Design the shaft of a servo motor that runs at 3,000 rpm. Take z rearward from the mounting face.

- Output end: 19 k6, z = -40 to 0, with a 6 x 6 x 32 key in its middle and an M6 centre thread, 16 deep.
- Front bearing: bore 20, z = 10 to 24, inner ring 28.6 over. It is pressed on from the front.
- Rotor core and its end plates: bore 24, z = 32 to 154, pressed on from the rear. A 3 mm square key, 123 long from z = 38, stands out to radius 13.2, in line with the output key.
- Rear bearing: bore 17, z = 169 to 181. It locates the shaft both ways.
- Encoder: 1:10 taper, 9.25 at its mouth at z = 185, drawn in by an M5 screw that reaches z = 167.

Peak torque is 38 N m. The output end bears 700 N sideways at z = -20 and 150 N along the axis. 5,000 a year.

One bar of C45 is turned, its keyways milled and its seats ground between centres, so all of them run true to each other.

The diameters fall away from a 28 mm collar at z = 24 to 32. The front bearing stops against its front and the core's end plate against its back. 28 stays inside the bearing's 28.6 ring, clear of the seal. The core seat is 24.04, a press fit. Behind it a 22 mm neck gives the rear bearing its shoulder, and a groove at z = 181 takes a retaining ring.

The output keyway leaves 15.5 mm of section, where the peak gives 16 x 38,000/(π x 15.5³) = 52 MPa. At the front bearing the side load bends the shaft by 700 x 37 = 25,900 N mm, or 33 MPa. C45 bears both easily.

Undercuts 2 wide and 0.25 deep let the grinding wheel run out at the shoulders.

The part in build123d (millimetres):

```python
"""Shaft. Behind the front bearing: collar, core seat with its keyway, rear journal and the encoder's taper."""

from math import radians, tan
from build123d import *

LEAD_IN, BREAK = 0.8, 0.5
RELIEF_W, RELIEF_H = 2, 0.25  # undercuts at the shoulders of seats
TAP_DRILL = {3: 2.5, 4: 3.3, 5: 4.2, 6: 5}
PITCH = {3: 0.5, 4: 0.7, 5: 0.8, 6: 1}
DRILL_POINT = 140
SHEET, SHEETS = 0.5, 220  # with their bonding varnish
STACK = SHEET * SHEETS
STACK_Z = 38
STACK_END = STACK_Z + STACK
STACK_KEY = 3
ROTOR_KEY_AT = 10.2
ROTOR_KEYWAY_W = 2.98
KEY_LEAD = 13
ROTOR_KEY_L = STACK + KEY_LEAD
CORE_SEAT = 24
CORE_PRESS = 0.04
HUB_L = 6
END_D, END_L, END_TAP, END_TAP_L, END_SINK = 19, 40, 6, 16, 7.5
KEY_L = 32
KEY_DEPTH = 3.5
KEYWAY_W = 5.98
FRONT_BEARING, REAR_BEARING = (20, 47, 14, 28.6), (17, 40, 12, 24.4)  # 6204 and 6203: bore, outside, width, inner ring
FRONT_BEARING_Z, REAR_BEARING_Z = 10, 169
FRONT_SHOULDER = FRONT_BEARING_Z + FRONT_BEARING[2]
REAR_LIP = REAR_BEARING_Z + REAR_BEARING[2]
JOURNAL_PRESS = 0.01
COLLAR_D, NECK_D, SHAFT_END = 28, 22, 185
SHAFT_RING_T, SHAFT_GROOVE_D, RING_PLAY = 1, 16.2, 0.1  # DIN 471
TAPER_D, TAPER_L, TAPER, TAPER_TAP_L = 9.25, 10, 0.1, 11  # the encoder's 1:10 taper


def rounded_polygon(corners):
    """A face from corners (x, y) or (x, y, radius)."""
    with BuildSketch(mode=Mode.PRIVATE) as sketch:
        with BuildLine():
            Polyline(*[c[:2] for c in corners], close=True)
        make_face()
        for x, y, radius in (c for c in corners if len(c) == 3):
            fillet(sketch.vertices().sort_by_distance((x, y, 0))[0], radius)
    face = sketch.sketch.face()
    return face if face.normal_at().Z > 0 else -face


def section(contour):
    """A turned contour as a face to revolve about Z."""
    return Plane.XZ * rounded_polygon(contour)


def lean(height, draft):
    return height * tan(radians(draft))


def drilled_depth(d, depth):
    return depth + 2 * PITCH[d]


def tapped_hole(d, depth):
    """A blind thread below Z = 0, and its tap drill's hole."""
    core, floor = TAP_DRILL[d] / 2, -drilled_depth(d, depth)
    with BuildPart(mode=Mode.PRIVATE) as hole:
        revolve(section([(0, 0), (d / 2, 0), (d / 2, -depth), (core, -depth), (core, floor), (0, floor - lean(core, 90 - DRILL_POINT / 2))]), Axis.Z)
    return hole.part


DOWN = (Align.CENTER, Align.CENTER, Align.MAX)
END_R, FRONT_JOURNAL_R, REAR_JOURNAL_R = [(d + JOURNAL_PRESS) / 2 for d in (END_D, FRONT_BEARING[0], REAR_BEARING[0])]
CORE_SEAT_R = (CORE_SEAT + CORE_PRESS) / 2
COLLAR_Z, CORE_SEAT_END = STACK_Z - HUB_L, STACK_END + HUB_L + 2
SHAFT_FRONT = [(END_R - LEAD_IN, -END_L), (END_R, LEAD_IN - END_L), (END_R, 0), (FRONT_JOURNAL_R - 0.2, 0), (FRONT_JOURNAL_R, 0.6), (FRONT_JOURNAL_R, FRONT_SHOULDER),
               (COLLAR_D / 2 - BREAK, FRONT_SHOULDER), (COLLAR_D / 2, FRONT_SHOULDER + BREAK), (COLLAR_D / 2, COLLAR_Z)]
SHAFT_REAR = [(REAR_JOURNAL_R - BREAK, SHAFT_END), (REAR_JOURNAL_R, SHAFT_END - BREAK), (REAR_JOURNAL_R, REAR_BEARING_Z), (NECK_D / 2 - BREAK, REAR_BEARING_Z),
              (NECK_D / 2, REAR_BEARING_Z - BREAK), (NECK_D / 2, CORE_SEAT_END + 2), (CORE_SEAT_R, CORE_SEAT_END), (CORE_SEAT_R, COLLAR_Z)]
TAPER_CONTOUR = [(TAPER_D / 2 + lean(LEAD_IN, 30), SHAFT_END), *[((TAPER_D - TAPER * depth) / 2, SHAFT_END - depth) for depth in (LEAD_IN, TAPER_L)]]
SHAFT_RELIEFS = [(END_R, -RELIEF_W), (FRONT_JOURNAL_R, FRONT_SHOULDER - RELIEF_W), (CORE_SEAT_R, COLLAR_Z), (REAR_JOURNAL_R, REAR_BEARING_Z)]
KEY_Z = -END_L / 2
KEY_FLOOR = END_D / 2 - KEY_DEPTH
KEYWAYS = [(KEY_FLOOR, KEY_Z, KEY_L, KEYWAY_W), (ROTOR_KEY_AT, STACK_Z + ROTOR_KEY_L / 2, ROTOR_KEY_L + STACK_KEY + 0.5, ROTOR_KEYWAY_W)]  # floor, middle, length, width

with BuildPart() as shaft:
    revolve(section([(0, -END_L), *SHAFT_FRONT, *SHAFT_REAR[::-1], *TAPER_CONTOUR, (0, SHAFT_END - TAPER_L)]), Axis.Z)
    groove = [(SHAFT_GROOVE_D / 2, REAR_LIP), (NECK_D / 2, REAR_LIP), (NECK_D / 2, REAR_LIP + SHAFT_RING_T + RING_PLAY), (SHAFT_GROOVE_D / 2, REAR_LIP + SHAFT_RING_T + RING_PLAY)]
    revolve(section(groove), Axis.Z, mode=Mode.SUBTRACT)
    for r, z in SHAFT_RELIEFS:
        revolve(section([(r - RELIEF_H, z), (r + 1, z), (r + 1, z + RELIEF_W), (r - RELIEF_H, z + RELIEF_W)]), Axis.Z, mode=Mode.SUBTRACT)
    with Locations(Location((0, 0, -END_L), (180, 0, 0))):
        add(tapped_hole(END_TAP, END_TAP_L), mode=Mode.SUBTRACT)
        Cone(0, END_SINK / 2, END_SINK / 2 / tan(radians(30)), align=DOWN, mode=Mode.SUBTRACT)
    with Locations((0, 0, SHAFT_END - TAPER_L)):
        add(tapped_hole(5, TAPER_TAP_L), mode=Mode.SUBTRACT)
    for floor, z, length, width in KEYWAYS:
        with BuildSketch(Plane.YZ.offset(floor)):
            with Locations((0, z)):
                SlotOverall(length, width, rotation=90)
        extrude(amount=width, mode=Mode.SUBTRACT)

result = shaft.part
```
